First gear of a small servo's train, on the motor's shaft. Heights are from the motor's mounting face.

The shaft is 1.5 mm across, with a flat 0.2 mm deep from 3.35 mm up to its end at 5.7 mm. The mating wheel has 46 teeth, module 0.3, 20 degree involute, profile shift -0.4. It stands at 8.25 mm centres and occupies 3.8 to 5.0 mm. Backlash is already taken off the wheel.

Around the pinion is a plastic shroud, 4.0 mm across at its narrowest and closed at 6.2 mm. The motor goes in with the pinion already on it, through a 5 mm hole. The motor's small bearings must not take an assembly force.

At 6 V it turns at up to 16,400 rpm, and it carries 8 mN m at stall. The motor may reach 100 °C. Light grease. 50,000 a year.

The centres set the tooth count: 2 x 8.25 / 0.3 - 46 = 9. Nine plain teeth would be badly undercut, so they get a shift of +0.4, which also matches the wheel's -0.4. The tips are then 3.54 mm across and pass the hole and the shroud.

Tooth load is 8 / 1.35 = 5.9 N. On 1.2 mm of face that is about 55 MPa with a form factor of 0.3, so free-cutting brass is enough, and it hobs cleanly.

Only 0.33 mm of metal lies between tooth root and bore. A press fit would strain that and push on the motor's bearings. I broach a D bore with 0.02 mm of play instead: the flat drives, and the gap takes retaining compound. The pinion is 2.5 mm long, which covers the wheel with 0.6 mm to spare below and 0.7 mm above. A 1.8 mm lead-in at the lower end helps it onto the shaft.

The model, in OpenSCAD:

```openscad
/* Motor pinion. It slides on by hand to the end of the shaft's flat, which drives it; retaining compound keeps it there.
Here z = 0 is the pinion's lower end, 3.2 mm above the motor's mounting face. */

$fn = 96;
eps = 0.01;
arc_steps = 8;

MOTOR_PINION = [0.3, 9, 0.4];  // module, tooth count, profile shift

MOTOR_PINION_W = 2.5;
MOTOR_PINION_MOUTH_D = 1.8;
BOND_PLAY = 0.02;
MOTOR_SHAFT_D = 1.5;
MOTOR_FLAT = 0.2;

function tip_r(gear) = gear[0] * (gear[1] / 2 + 1 + gear[2]);

function root_r(gear) = gear[0] * (gear[1] / 2 - 1.25 + gear[2]);

function polar(r, angle) = r * [cos(angle), sin(angle)];

function degrees(angle) = angle * 180 / PI;

function direction(v) = atan2(v.y, v.x);

// The points of the arc from a through b to c, without c itself
function arc(a, b, c) =
    let (
        u = b - a,
        v = c - a,
        centre = a + [v.y * (u * u) - u.y * (v * v), u.x * (v * v) - v.x * (u * u)] / (2 * cross(u, v)),
        r = norm(a - centre),
        start = direction(a - centre),
        turn = direction(c - centre) - start,
        sweep = turn - 360 * round(turn / 360)
    )
    [for (i = [0 : arc_steps - 1]) centre + polar(r, start + sweep * i / arc_steps)];

// Half the angle that a tooth takes up at radius r
function half_tooth(gear, r, angle) =
    let (
        pitch_r = gear[0] * gear[1] / 2,
        roll = acos(min(1, pitch_r * cos(angle) / r))
    )
    degrees(gear[0] * (PI / 2 + 2 * gear[2] * tan(angle)) / (2 * pitch_r) + tan(angle) - tan(roll)) - angle + roll;

// The outline of an involute spur gear, with a tooth on +x.
module teeth(gear, pressure_angle = 20, root_fillet = 0.55) {
    tip = tip_r(gear);
    root = root_r(gear);
    foot = root + root_fillet * gear[0];
    step = 360 / gear[1];
    half_foot = half_tooth(gear, foot, pressure_angle);
    half_root = half_tooth(gear, root, pressure_angle);
    half_tip = half_tooth(gear, tip, pressure_angle);
    toe = min(half_root + degrees(0.7 * root_fillet * gear[0] / root), 0.46 * step);

    // Arcs of one tooth, each by three [radius, angle] points: the root's fillet, the flank in two, the tip and the floor of the gap
    fillet = [[root, toe], [(foot + 3 * root) / 4, (half_foot + 2 * half_root + toe) / 4], [foot, half_foot]];
    flank = [for (span = [[0, 0.15, 0.35], [0.35, 0.7, 1]])
        [for (share = span) let (r = foot + (tip - foot) * share) [r, half_tooth(gear, r, pressure_angle)]]];
    rise = [fillet, flank[0], flank[1]];
    arcs = concat(
        [for (points = rise) [for (p = points) [p[0], -p[1]]]],
        [[for (side = [-1 : 1]) [tip, side * half_tip]]],
        [for (i = [2 : -1 : 0]) [for (j = [2 : -1 : 0]) rise[i][j]]],
        [[for (turn = [toe, step / 2, step - toe]) [root, turn]]]
    );

    polygon([
        for (k = [0 : gear[1] - 1], points = arcs)
            let (p = [for (q = points) polar(q[0], k * step + q[1])])
            each arc(p[0], p[1], p[2])
    ]);
}

// A round with one flat, which is flat deep and faces -x: what has it fits at one angle only.
module d_section(d, flat) {
    intersection() {
        circle(d = d);
        translate([flat, 0]) square([d, 2 * d], center = true);
    }
}

// The cone of a 90 degree lead-in that opens upward, d across at z = 0.
module mouth(d) {
    translate([0, 0, -d / 2]) cylinder(h = d / 2 + eps, r1 = 0, r2 = d / 2 + eps);
}

module motor_pinion_bore() {
    d_section(MOTOR_SHAFT_D + BOND_PLAY, MOTOR_FLAT);
}

difference() {
    linear_extrude(MOTOR_PINION_W) teeth(MOTOR_PINION);
    translate([0, 0, -eps]) linear_extrude(MOTOR_PINION_W + 2 * eps) motor_pinion_bore();
    rotate([180, 0, 0]) mouth(MOTOR_PINION_MOUTH_D);
}
```
